Eight emitter shanks in a static bar take their ±7 kV from this one part. x runs from its middle, heights from its underside.
- Shank tips are at x ±30, ±90, ±150 and ±210, at height -0.2. Each rises 0.7 mm more while its cartridge is being locked.
- Contact force must stay between 0.5 and 3 N.
- Plastic pegs, 2 mm across, are staked over it at x ±22, ±60, ±98, ±142, ±180 and ±218.
- The pegs' plastic grows by about 70 millionths per kelvin, over 0 to 40 °C.
- A push-on receptacle for a 4.8 × 0.5 mm tab (IEC 61210) connects at the right-hand end, from above.
- Bosses beside it leave 20 mm of width, and a partition lies at height 1.5. From x 219 to its right-hand end, the partition has an opening 14 mm wide, through which the receptacle passes.
- Stray corona must be avoided. 5,000 a year.

Spring contacts, conductor and tab can be one stamping in 0.5 mm phosphor bronze, nickel-plated. The thickness follows from the tab.

Each leaf is 5 mm wide and bends 24 mm from its shank. Bent down 3 degrees when free, it is lifted about 1.05 mm by the shank and presses with 3 × 110,000 × 0.052 × 1.05 / 24³ = 1.3 N. During locking the lift is 1.75 mm and the force 2.2 N, still under 3 N. The strip is 11 mm wide, which leaves 2 mm on each side of the leaf openings.

Between the end pegs, 436 mm apart, plastic and bronze differ by about 0.45 mm over 20 K. Only the peg at x 218 therefore has a round hole. The others have slots 3.6 mm long, which allow 0.8 mm each way.

The tab is bent up 30 degrees towards its receptacle. In a plain tab the receptacle's detent has nothing to catch in and only friction holds the lead. The tab therefore has a 1.4 mm hole, centred 3.2 mm from its tip, to suit IEC 61210. Outer corners are rounded against corona.

The part in build123d (millimetres):

```python
"""Contact strip. Each leaf is bent down, and further before fitting, so that it presses on its shank."""

from build123d import *

PLAY = 0.2
CUT, ASIDE = Mode.SUBTRACT, Mode.PRIVATE
PITCH = 60
FIRST = 24
MANIFOLD_L = 4 * PITCH
SOCKETS = [FIRST + PITCH * i for i in range(4)]
JET_SEATS = [x + PITCH / 2 for x in SOCKETS[::2]]
MANIFOLDS = [-3.5 * PITCH - FIRST + MANIFOLD_L * i for i in range(2)]
EMITTERS = [m + x for m in MANIFOLDS for x in SOCKETS]
BUS_W = 11
BUS_T = 0.5
BUS_R = 2
BUS_L = 2 * (EMITTERS[-1] + 12)
LEAF_W, LEAF_ROOT, LEAF_L, LEAF_GAP, LEAF_CORNER = 5, 24, 26, 1, 0.4
LEAF_ANGLE = 0.5
LEAF_R = 1
LEAVES = [(x, (-1) ** i) for i, x in enumerate(EMITTERS)]  # and the side on which each has its root
PEG_D, PEG_SLOT = 2, 3.6
PEGS = [x + step * (PITCH / 2 + 8) for x in JET_SEATS for step in (-1, 0, 1)]
*BUS_SLOTS, BUS_HOLE = [m + x for m in MANIFOLDS for x in PEGS]  # one peg locates the strip; the rail grows under the rest
TAB_X, TAB_W, TAB_L, TAB_ANGLE = BUS_L / 2 + 1.5, 4.8, 9, 30  # a 4.8 x 0.5 tab to IEC 61210 for the high-voltage lead
TAB_HOLE_D, TAB_HOLE_AT = 1.4, 3.2  # the receptacle's detent catches in this hole; its centre is measured from the tab's tip

with BuildPart(mode=ASIDE) as leaf:
    with BuildSketch(Plane.YZ.offset(LEAF_ROOT)):
        Rectangle(LEAF_W, BUS_T, align=(Align.CENTER, Align.MIN))
    revolve(axis=Axis((LEAF_ROOT, 0, -LEAF_R), (0, -1, 0)), revolution_arc=LEAF_ANGLE)
    extrude(leaf.faces().sort_by(Axis.X)[0], LEAF_L)
    fillet([e for e in leaf.edges() if e.center().X < 0 and e.length < 2 * BUS_T], LEAF_CORNER)
with BuildSketch() as slot:
    with Locations((-LEAF_L / 2, 0)):
        Rectangle(LEAF_L + 2 * LEAF_GAP, LEAF_W + 2 * LEAF_GAP)
    Rectangle(LEAF_GAP, LEAF_W, align=(Align.MIN, Align.CENTER), mode=CUT)
    fillet([v for v in slot.vertices() if abs(v.X) > 0.1], LEAF_CORNER)
with BuildPart(mode=ASIDE) as tab:
    with BuildSketch(Plane.YZ.offset(TAB_X)):
        Rectangle(TAB_W, BUS_T, align=(Align.CENTER, Align.MIN))
    revolve(axis=Axis((TAB_X, 0, BUS_T + LEAF_R), (0, -1, 0)), revolution_arc=TAB_ANGLE)
    extrude(tab.faces().sort_by(Axis.X)[-1], TAB_L)
    fillet(tab.faces().sort_by(Axis.X)[-1].edges().sort_by(SortBy.LENGTH)[:2], 1)
    with Locations(Pos(TAB_X, 0, BUS_T + LEAF_R) * Rot(0, -TAB_ANGLE, 0) * Pos(TAB_L - TAB_HOLE_AT, 0, -LEAF_R - BUS_T / 2)):
        Cylinder(TAB_HOLE_D / 2, 2 * BUS_T, mode=CUT)
leaves = [Location((x, 0, 0), (0, 0, 90 - 90 * side)) for x, side in LEAVES]
with BuildPart() as part:
    with BuildSketch():
        RectangleRounded(BUS_L, BUS_W, BUS_R)
        Rectangle(TAB_X, TAB_W, align=(Align.MIN, Align.CENTER))
        with Locations(*leaves), Locations((LEAF_ROOT, 0)):
            add(slot.sketch, mode=CUT)
        with Locations(*[(x, 0) for x in BUS_SLOTS]):
            SlotOverall(PEG_SLOT, PEG_D + PLAY, mode=CUT)
        with Locations((BUS_HOLE, 0)):
            Circle((PEG_D + PLAY) / 2, mode=CUT)
    extrude(amount=BUS_T)
    with Locations(*leaves):
        add(leaf.part)
    add(tab.part)

result = part.part
```
